The radar of our spraying drone stands up through a hole in the nose cover. Close the gap round it against spray, in a way that lets the radar shake a little.

Take the centre of the radome's foot as datum, x forward and z up from the cover's own level. The radome is a cylinder of 80 mm that leans 6° forward. The hole is about 87 mm across, centred at x 2. Round it, the cover's outside follows three planes: a deck, z = 36.2 - 0.14x; a steep step down, x = 8.8 - 0.6z; and the front slope, z = 10.7 - 0.42x. The nose ends in a front face at about x 49. The part must come off by hand for service, and stand sun and pesticide. One each, 20,000 a year.

Closing a gap between two parts that move asks for rubber, and EPDM stands sun, water and most farm chemicals.

The collar is a skin 2 mm thick that follows the deck, the step and the front slope, so it can't turn. It is pressed over a core with the nose's own shape, which makes its underside fit. Its bore of 78 mm is 2 mm smaller than the radome, so that it is stretched on, stays by its own grip and pulls off upward without tools.

Outside it is 98 mm across, enough to cover the hole's edge by about 5 mm at the sides. In front it is cut off at x 47.5, which the stretch carries to about x 48.4, just short of the nose's front face, so that no edge hangs over to catch the wind. That leaves only 2 to 3 mm of cover under it there, and as the nose's edge is rounded there, the stretched skin must be pressed down by up to about 1 mm to lie on it, so the front is the place to watch in a spray test.

Two things set the grip. Rubber mouldings of this size vary by about half a millimetre either way, so of bores only half a millimetre under the radome the largest wouldn't grip at all. A bore of 78 mm comes out between 77.5 and 78.5 mm, which is 1.5 to 2.5 mm under the radome and stretches the rubber by 2 to 3%. And in front the cover lies lower than the radome's foot: at x 39.8 the foot's edge is at z -4.2 and the cover at z -6.0. There the skin alone would touch only 0.4 mm of the radome's side, and with a bore that ended at the foot the rest of it would be a lip, up to 1.7 mm thick, that reached 5.5 mm in under the foot and caught when the collar was pulled off. So the bore runs right through below the foot, where the rubber can spring in by only about 1 mm, and a cuff 2 mm thick stands 6 mm up from the skin round the radome. With it the collar grips about 6 mm of the radome's side even in front.

The model, in build123d:

```python
"""Radar collar. Grips the radome, and lies on the nose round its opening.
The brief's datum, the centre of the radome's foot, is at (126, 0, 4) here; x and z run the same way."""

from functools import cache
from math import radians, sin, tan
from build123d import *

Z = Vector(0, 0, 1)
BOTH = (-1, 1)
CUT = Mode.SUBTRACT
LEAN = {"Front": 6, "Rear": 3}  # degrees; the nose cover leans back by the first
FRAME_H = 58
BEAD_Y = (35, 110)  # the second places the nose cover's screws
NOSE_SCREWS = [(-15, s * BEAD_Y[1]) for s in BOTH]
COVER_WALL, COVER_R = 2, 6
COVER_BLEND = 1
NOSE_RIM = -72
NOSE_FACETS = [((0, 0, 50), (0, 0, 1)), ((42, 0, 50), (0.42, 0, 1)), ((0, 168, 50), (0, 0.3, 0.95)), ((0, 214, NOSE_RIM), (0, 1, 0.03)), ((178, 0, NOSE_RIM), (1, 0, 0.04)),
               ((178, 60, NOSE_RIM), (1, 0.3, 0.05)), ((58, 210, NOSE_RIM), (0.364, 1, 0.05)), ((-34, 0, NOSE_RIM), (-1, 0, 0.03))]
RADAR_X = 126
RADAR_Z = 4
RADAR_D = 80
COLLAR_BORE = 78  # so far under the radome that even the largest moulding grips
CUFF_T, CUFF_H = 2, 6  # the cuff stands up from the skin, as the skin alone hardly touches the radome in front


def outline(*corners):
    """A face through corners (x, y), or (x, y, radius) where they are rounded."""
    if sum(a[0] * b[1] - a[1] * b[0] for a, b in zip(corners, corners[1:] + corners[:1])) < 0:
        corners = corners[::-1]
    points, stops, edges = [Vector(c[0], c[1]) for c in corners], [], []
    for k, (corner, p) in enumerate(zip(corners, points)):
        back, on = (points[k - 1] - p).normalized(), (points[(k + 1) % len(points)] - p).normalized()
        r, half = corner[2] if len(corner) > 2 else 0, radians(back.get_angle(on)) / 2
        stops.append((p + back * (r / tan(half)), p + on * (r / tan(half))))
        if r:
            edges.append(Edge.make_three_point_arc(stops[-1][0], p + (back + on).normalized() * (r / sin(half) - r), stops[-1][1]))
    face = Face(Wire(edges + [Edge.make_line(a[1], b[0]) for a, b in zip(stops, stops[1:] + stops[:1])]))
    return face if face.normal_at().Z > 0 else -face


def round_bar(at, along, d, length, draft=0):
    """A boss, pin or cored hole that narrows by the draft on its way."""
    on = Plane(at, z_dir=along)
    return Solid.make_cone(d / 2, d / 2 - length * tan(radians(draft)), length, on) if draft else Solid.make_cylinder(d / 2, length, on)


def turned(*corners, at=(0, 0, 0)):
    """Corners (radius, z) revolved about z."""
    return Solid.revolve(outline(*corners).moved(Plane.XZ.location), 360, Axis.Z).moved(Pos(at))


def block(x0, x1, y0, y1, z0, z1):
    return Solid.make_box(abs(x1 - x0), abs(y1 - y0), abs(z1 - z0), Plane((min(x0, x1), min(y0, y1), min(z0, z1))))


def faceted(facets, r, less=0):
    """A convex body, alike on both sides of y = 0, bounded by facets (point, normal) with edges of radius r; less takes an even layer off it."""
    core = block(-900, 900, -900, 900, -900, 900)
    for point, normal in facets:
        for s in BOTH if normal[1] else (1,):
            out = Vector(normal[0], s * normal[1], normal[2]).normalized()
            core = core.split(Plane(Vector(point[0], s * point[1], point[2]) - out * (r or less), z_dir=out), Keep.BOTTOM)
    return core.offset_3d([], r - less, kind=Kind.ARC) if r else core


def creases(shape, hollow=True):
    """The edges where faces meet in a sharp inside corner, or else in a sharp outside one."""
    normals = {}
    for face in shape.faces():
        for edge in face.edges():
            normals.setdefault(edge, []).append(face.normal_at(edge @ 0.5))
    return ShapeList(edge for edge, n in normals.items() if n[0].get_angle(n[-1]) > 10 and (n[0].cross(n[-1]).dot(edge % 0.5) < 0) == hollow)


RADAR = Pos(RADAR_X, 0, RADAR_Z) * Rot(0, LEAN["Front"], 0)  # upright, in the leaning nose


@cache
def nose_skin(less=0):
    with BuildPart() as skin:
        add(faceted([*NOSE_FACETS, ((0, 0, NOSE_RIM - 20), (0, 0, -1))], COVER_R, less))
        deck = [((20, 0, 55), (0.14, 0, 1)), ((20, 0, 55), (-0.4, 0, 1)), ((20, 92, 55), (0.1, 1, 0.5)), ((112, 0, 42), (1, 0, 0.6)), ((0, 0, -5), (0, 0, -1)), ((-10, 0, 0), (-1, 0, 0))]
        add(faceted(deck, 4, less))
        if less <= 0:
            fillet(creases(skin.part), COVER_BLEND)
        add([round_bar((x, y, FRAME_H / 2 + COVER_WALL - less), Z, 9 + 2 * less, 40, -1.5) for x, y in NOSE_SCREWS], mode=CUT)
    return skin.part


with BuildPart() as collar:
    add(round_bar((RADAR_X + 1, 0, -14), Z, RADAR_D + 18, 70, 1) & nose_skin(-2))
    split(bisect_by=Plane((RADAR_X + RADAR_D / 2 + 7.5, 0, 0), z_dir=(1, 0, 0.06)), keep=Keep.BOTTOM)  # it stops short of the nose's front face
    add(round_bar((0, 0, -10), Z, COLLAR_BORE + 2 * CUFF_T, 70).moved(RADAR) & nose_skin(-2).moved(Pos(0, 0, CUFF_H)))  # the cuff
    add([nose_skin(), turned((0, -10), (COLLAR_BORE / 2, -10), (COLLAR_BORE / 2 - 0.05, 60), (0, 60)).moved(RADAR)], mode=CUT)  # the bore runs on below the foot

result = collar.part
```
